A steel stay, 4 mm thick, stops the hand-opened cabinet door of a wafer load port at 120°, and this part is the bearing on which the stay's fixed end swings through about 144°. Measured upward from the stay's top face, an anodised aluminium bracket begins at 0.3 mm and is 8 mm thick, with an 8 mm bore whose axis lies 9 mm from its nearest edges; the stay has an M4 thread through it on the same axis, must turn freely with 0.3 mm of play above and below the bracket, and must not drop out of it. The joint runs without grease at 18 to 28 °C and is loaded by the pull of the opened door; 400 bushes are needed a year, one for each load port.

To let the stay swing freely while its screw is fully tight, the bush itself must take the screw's clamping force. Its shank therefore stands on the stay and is 8.6 mm long: the bracket's 8 mm plus 0.3 mm of play at each end. With a shank shorter than 8 mm, the screw would pinch the bracket.

I turn it from CuSn12 bronze, which can run dry against the aluminium bore in a door stay that moves only now and then. The shank is 7.94 mm in diameter, 0.06 mm under the bore. A flange 12 mm across and 1.5 mm thick overlaps the bore by 2 mm all round, so the stay cannot drop out, and its 6 mm radius stays within the bracket's edges.

The 4.2 mm hole passes an M4 screw and leaves a wall of 1.87 mm. A 14 mm button-head screw reaches 14 - 10.1 = 3.9 mm into the stay, which uses its thread without standing out below.

The part in build123d (millimetres):

```python
"""Stay pivot bush."""

from build123d import *

SKIN = 1.5  # thickness of the cabinet door's floor, in whose slot the stay's other bush slides
STAY_LIFT = 0.5
STAY_PLAY = 0.3
STAY_BUSH_D = 8
STAY_BUSH_BORE = 4.2
STAY_BUSH_FLANGE = (12, 1.5)
STAY_BRACKET_T = 8
STAY_BUSHES = {"pivot": STAY_BRACKET_T + 2 * STAY_PLAY, "slide": STAY_LIFT + SKIN + STAY_PLAY}  # their shanks' lengths


def rounds(*steps, mode=Mode.ADD):
    """Cylinders on the z axis: (diameter, from, to)."""
    for diameter, start, end in steps:
        with Locations((0, 0, (start + end) / 2)):
            Cylinder(diameter / 2, abs(end - start), mode=mode)


eye = "pivot"

length, (flange_d, thick) = STAY_BUSHES[eye], STAY_BUSH_FLANGE
with BuildPart() as bush:
    rounds((STAY_BUSH_D - 0.06, 0, length), (flange_d, length, length + thick))
    Hole(STAY_BUSH_BORE / 2)

result = bush.part
```
